Water spilt in the tube pocket of a heated and cooled laboratory bath must not run out between the pocket's wall and its metal floor. The floor is a flat plate of 82 x 58 mm with 5 mm corners, at 0 to 105 °C; above it, the wall's foot has the same outline and a central spigot of 75.8 x 51.8 mm with 1.9 mm corners, which projects 1.5 mm downward. Screws elsewhere fix the gap between the two flat faces at 2 mm, the seal should load the parts only lightly, and 3,000 baths are built a year.

A soft seal suits a fixed gap and light load, so this is closed-cell silicone sponge, which takes the 105 °C and doesn't soak up water. It is 3 mm thick, and the 2 mm gap squeezes it by a third.

The opening is the size of the spigot, which centres the gasket and keeps it from creeping into the pocket. The outside follows the plate, so the web is (82 − 75.8) / 2 = 3.1 mm all round. That is slightly more than the thickness, and a steel-rule die can cut it cleanly. The frame is flat and needs no mould.

CAD program (CadQuery, mm):

```python
"""Floor gasket."""

import cadquery as cq

BLOCK_W = 73
BLOCK_D = 49
BLOCK_R = 1
SPREADER_W = 82
GASKET_T = 3
POCKET_PLAY = 0.5
POCKET_W, POCKET_D = BLOCK_W + 2 * POCKET_PLAY, BLOCK_D + 2 * POCKET_PLAY
SPIGOT = 0.9
width = POCKET_W + 2 * SPIGOT
depth = POCKET_D + 2 * SPIGOT
radius = BLOCK_R + SPIGOT
web = (SPREADER_W - POCKET_W) / 2 - SPIGOT

opening = (
    cq.Workplane("XY")
    .rect(width, depth)
    .extrude(GASKET_T)
    .edges("|Z")
    .fillet(radius)
)

result = (
    cq.Workplane("XY")
    .rect(width + 2 * web, depth + 2 * web)
    .extrude(GASKET_T)
    .edges("|Z")
    .fillet(radius + web)
    .cut(opening)
)
```
